- Takes the heat of three stepper drivers, whose motors draw 2.8, 5 and 2.8 A a phase, to the slotted rear door of a benchtop machine. It also carries the drivers.
- Datum, mm: the part's middle as seen on the door; x across, y up.
- Door side: M4 screws at x ±95.5, y ±45, reaching 8 mm in. The door has upright slots 5 mm wide, one every 10 mm from x −80 to 80, within y ±57.
- Driver side: three flat feet, 34×118, centred at x 0, ±70, with M4 screws at y ±56. Each driver weighs 300 g.
- Cable clips: M4 at x ±95.5 and 40, y −54, on the driver side.
- Room: a fan begins at x −130, a switch bracket at x 105.
- Room air with some dust; 500 a year.

The drivers need a flat face and the door's slots need fins behind them. Both run straight from bottom to top, so one section serves the whole length. I extrude it in 6063-T6, which flows well into thin fins, and saw it to 126 mm. A year takes 500 × 0.126 = 63 m of profile.

Sixteen fins, 2 mm thick and 22 mm high, stand at 10 mm pitch between the slots, so each slot opens into a gap. Their sides add 16 × 2 × 22 × 126 = 88,700 mm², against 25,200 mm² for a bare plate of this size. Whether that cools the drivers enough is to be tested.

The base is 6 mm thick and gives the M4 screws 6 / 0.7 = 8.6 turns. The drivers' holes fall between fins and can run right through. Walls 9 mm wide at both sides take the door's screws in holes 11 mm deep.

The 126 mm length covers the drivers' feet with 4 mm over at each end.

The part in FreeCAD (millimetres):

```python
"""Radiator. The fins stand behind the cover's slots; the drivers sit on the flat face."""

import FreeCAD as App
import Part
from FreeCAD import Vector

SIDES = (1, -1)  # +x, -x
RADIATOR_W = 200
RADIATOR_L = 126
RADIATOR_H = 28
RADIATOR_BASE, RADIATOR_WALL, RADIATOR_TAP, FIN_T, FIN_PITCH, FINS = 6, 9, 11, 2, 10, 18
RADIATOR_SIDE = (RADIATOR_W - RADIATOR_WALL) / 2
RADIATOR_HOLES = [(s * RADIATOR_SIDE, y) for s in SIDES for y in (-45, 45)]
DRIVER_X = (-70, 0, 70)
DRIVER_PITCH = 112
RADIATOR_CLIPS = [(x, -54) for x in (-RADIATOR_SIDE, 40, RADIATOR_SIDE)]  # M4: signals, 48 V, motors
DRIVER_HOLES = [(x, s * DRIVER_PITCH / 2) for x in DRIVER_X for s in SIDES]


def bore(points, d, z0, z1):
    """Holes along z between two levels."""
    return [Part.makeCylinder(d / 2, z1 - z0, Vector(x, y, z0)) for x, y in points]


def rib(x, width):
    """Upright plate of full height, centred on x."""
    return Part.makeBox(width, RADIATOR_L, RADIATOR_H, Vector(x - width / 2, -RADIATOR_L / 2, 0))


base_z = RADIATOR_H - RADIATOR_BASE
base = Part.makeBox(RADIATOR_W, RADIATOR_L, RADIATOR_BASE, Vector(-RADIATOR_W / 2, -RADIATOR_L / 2, base_z))
walls = [rib(s * RADIATOR_SIDE, RADIATOR_WALL) for s in SIDES]
fins = [rib((i - (FINS - 3) / 2) * FIN_PITCH, FIN_T) for i in range(FINS - 2)]
radiator = base.multiFuse(walls + fins).removeSplitter()

# Roots of the fins and walls
roots = [
    e for e in radiator.Edges
    if abs(e.CenterOfMass.z - base_z) < 0.01 and abs(e.Length - RADIATOR_L) < 0.01
]
radiator = radiator.makeFillet(1.5, roots)

holes = bore(RADIATOR_HOLES, 4, 0, RADIATOR_TAP)
holes += bore(DRIVER_HOLES + RADIATOR_CLIPS, 4, RADIATOR_H - RADIATOR_TAP, RADIATOR_H)
radiator = radiator.cut(holes)

result = radiator
Part.show(result)
```
